An arm frame swings 209.5 degrees on a chair's seat rail, from hanging beside it to standing on it. This is the seat rail's half of the hinge.

Datum: the axis of a 6 mm steel pin.
- The rail's outer face is flat from 5 to 38 mm below the pin, and lies 6.15 mm from the axis. Its aluminium wall is 2 mm thick and can be reached only from outside.
- Hanging, the arm's rail lies 6.15 mm from the axis on the other side.
- The arm's half interleaves with this one on the same pin. Together they take 56 mm.
- A firm lean on the chair's back lifts the pin with up to 1,670 N, at 29.5 degrees to the rail's face and leaning toward the rail.
- Black; indoor use.
- Four per chair, 24,000 a year.

I stamp this leaf from 3 mm S355 cold-forming strip and curl its fingers round the pin. The inner radius of the curl is 3.15 mm, just over one thickness, which the strip takes without cracking. Its outside is then 6.15 mm, so the plate lies flat on the rail and the knuckle just fits between both rails.

There are two fingers of 13.7 mm, with 0.4 mm between neighbouring knuckles. The direct pull is small: 1,670 / (2 x 13.7 x 3) = 20 MPa. Bending governs, because the pin stands 4.65 mm out from the middle of the plate. I estimate 275 MPa at the fingers' roots against a yield of 355, which a test must confirm.

The rail is closed, so blind rivets hold the leaf: three of 4.8 mm in 5 mm holes, 19 mm apart and 19 mm below the pin. The plate ends at 28 mm.

The part in FreeCAD (millimetres):

```python
"""Hinge leaf."""

import FreeCAD as App
import Part
from FreeCAD import Vector

HINGE_L = 56
LEAF_T = 3
CURL_R = 3.15
CURL = 290
KNUCKLE_PLAY = 0.4
KNUCKLE_R = CURL_R + LEAF_T
SEAT_LEAF = (28, 19)
RIVET_HOLE = 5
RIVET_XS = (-19, 0, 19)
KNUCKLE_L = (HINGE_L - 3 * KNUCKLE_PLAY) / 4
KNUCKLE_XS = [-HINGE_L / 2 + 2 * k * (KNUCKLE_L + KNUCKLE_PLAY) for k in (0, 1)]
LEAF_BACK, LEAF_R = KNUCKLE_R + KNUCKLE_PLAY, 2  # the edge between the knuckles; the corners


def leaf_outline(width, reach=0):
    """The plate below the pin, and two fingers that run on by reach."""
    points = [
        (-HINGE_L / 2, -width),
        (HINGE_L / 2, -width),
        (HINGE_L / 2, -LEAF_BACK),
    ]
    for x in reversed(KNUCKLE_XS):
        points += [
            (x + KNUCKLE_L, -LEAF_BACK),
            (x + KNUCKLE_L, reach),
            (x, reach),
            (x, -LEAF_BACK),
        ]
    points.append(points[0])
    return Part.Face(Part.makePolygon([Vector(x, y, -KNUCKLE_R) for x, y in points]))


def make_hinge_leaf(width, drop):
    """The pin lies on the x axis."""
    leaf = leaf_outline(width).extrude(Vector(0, 0, LEAF_T))
    corners = [
        e
        for e in leaf.Edges
        if e.BoundBox.ZLength > LEAF_T / 2 and e.BoundBox.YMax < -width + LEAF_R
    ]
    leaf = leaf.makeFillet(LEAF_R, corners)

    rivet_holes = [
        Part.makeCylinder(RIVET_HOLE / 2, LEAF_T, Vector(x, -drop, -KNUCKLE_R))
        for x in RIVET_XS
    ]

    knuckles = []
    for x in KNUCKLE_XS:
        section = Part.makePolygon([
            Vector(x, 0, -KNUCKLE_R),
            Vector(x, 0, -CURL_R),
            Vector(x + KNUCKLE_L, 0, -CURL_R),
            Vector(x + KNUCKLE_L, 0, -KNUCKLE_R),
            Vector(x, 0, -KNUCKLE_R),
        ])
        knuckles.append(Part.Face(section).revolve(Vector(0, 0, 0), Vector(1, 0, 0), CURL))

    return leaf.cut(rivet_holes).fuse(knuckles).removeSplitter()


result = make_hinge_leaf(*SEAT_LEAF)
Part.show(result)
```
